Lower half of the housing for a toy robot's control board. Datum: the middle of its underside, z up.

- It stands on a perforated strip and is bolted to it from below at (±20, 10) mm. The kit's fasteners need 7.6 mm holes with four notches reaching 11 mm, through exactly 3 mm. They snap open above the hole to 8.8 mm across and end 2.3 mm above the floor.
- Holes at (±20, −10) as well would let children mount it differently.
- The board is 54.6 × 34.6 × 1.6 mm, underside at z = 7.2. Solder pins hang 1.4 mm below it.
- The cover meets the base at z = 4.6, outline 59.4 × 39.4 mm, wall 1.6. It has screw holes for 2.2 mm screws at (±10, ±13), above matching holes in the board.
- Plugs are pushed in from above with up to 10 N.
- Brackets leave 60.4 mm of width.
- 20,000 a year, indoors.

The kit's fasteners set the floor at 3 mm, so the floor is itself a kit plate with four holes. Their ends stand at z = 5.3 and the board's solder pins at 5.8, which leaves 0.5 mm between them.

Four posts, 7.2 mm across at the foot, carry the board at 7.2. They take the push of a plug straight down to the floor. Each is hollow from below: the screw's head disappears in a 4.8 mm well and bears on 1.6 mm of plastic. One screw thus clamps base, board and cover together, and nothing stands out toward the strip.

A lip inside the wall rises 1.2 mm above the joint and centres the cover.

The loads are small, so ABS will do. The tray is injection moulded and parted at the joint. Posts, wells and holes all draw the same way, without slides.

Beside each post the lip is left out, over a length of 8 mm and down to the floor. If it ran on, only 0.4 mm would lie between post and lip, over a depth of 2.8 mm, and steel that thin would soon break in the mould; the gap to the wall is 1.5 mm.

CAD program (CadQuery, mm):

```python
"""Controller base."""

from math import atan2, cos, degrees, hypot, radians, sin
import cadquery as cq

PITCH = 20
PLATE = 3
HOLE_D = 7.6
NOTCH_TIP = 5.5
NOTCH_NECK = (4.15, 0.62)
DRAFT = 0.6
CTRL_W = 59.4
CTRL_D = 39.4
CTRL_R = 4
CTRL_SEAM = 4.6
CTRL_WALL = 1.6
CTRL_SCREWS = [(x, y) for x in (-10, 10) for y in (-13, 13)]
CTRL_BOARD_Z = 7.2
LIP_GAP = (8, 12)  # centred on each post, it reaches out past the lip: the mould's steel is 1.5 thick there, not 0.4


def polar(r, angle):
    return r * cos(radians(angle)), r * sin(radians(angle))


def spun(point, angle):
    return polar(hypot(*point), degrees(atan2(point[1], point[0])) + angle)


def block(w, d, z0, z1, r, taper=DRAFT):
    """A rounded box that is w x d at z0 and narrows toward z1."""
    outline = cq.Sketch().rect(w, d).vertices().fillet(r)
    return cq.Workplane("XY", origin=(0, 0, z0)).placeSketch(outline).extrude(z1 - z0, taper=taper)


def posts(d, z0, z1, taper=DRAFT):
    """Round bosses or holes at the screws, d across at z0 and narrower toward z1."""
    return (
        cq.Workplane("XY", origin=(0, 0, z0))
        .pushPoints(CTRL_SCREWS)
        .circle(d / 2)
        .extrude(z1 - z0, taper=taper)
    )


def kit_hole(depth=PLATE):
    """The kit's hole with its four notches, from z = 0 up."""
    x, y = NOTCH_NECK
    hole = cq.Workplane("XY").moveTo(x, -y)
    for angle in range(0, 360, 90):
        hole = hole.threePointArc(spun((NOTCH_TIP, 0), angle), spun((x, y), angle))
        hole = hole.threePointArc(spun(polar(HOLE_D / 2, 45), angle), spun((y, x), angle))
    return hole.close().extrude(depth)


seat = CTRL_BOARD_Z - 1.6
room_w = CTRL_W - 2 * CTRL_WALL
room_d = CTRL_D - 2 * CTRL_WALL
room_r = CTRL_R - CTRL_WALL
lip_top = CTRL_SEAM + 1.2

base = block(CTRL_W, CTRL_D, CTRL_SEAM, 0, CTRL_R).faces("<Z").edges().fillet(0.6)
room = block(room_w, room_d, CTRL_SEAM, PLATE, room_r).faces("<Z").edges().fillet(CTRL_WALL / 2)
base = base.cut(room)

# a lip that locates the cover
gaps = (
    cq.Workplane("XY", origin=(0, 0, PLATE))
    .pushPoints(CTRL_SCREWS)
    .rect(*LIP_GAP)
    .extrude(lip_top - PLATE)
)
lip = (
    block(room_w + 0.4, room_d + 0.4, PLATE, CTRL_SEAM, room_r, taper=0)
    .union(block(room_w - 0.2, room_d - 0.2, CTRL_SEAM, lip_top, room_r - 0.1, taper=0))
    .cut(block(room_w - 2.2, room_d - 2.2, PLATE, lip_top, 1.3, taper=0))
    .cut(gaps)
)
base = base.union(lip)

base = (
    base.union(posts(7.2, PLATE, CTRL_BOARD_Z))
    .cut(posts(4.8, 0, seat))
    .cut(posts(2.5, seat, CTRL_BOARD_Z, taper=0))
)

hole = kit_hole().val()
holes = cq.Workplane("XY").rarray(2 * PITCH, PITCH, 2, 2).eachpoint(lambda loc: hole.moved(loc))
result = base.cut(holes)
```
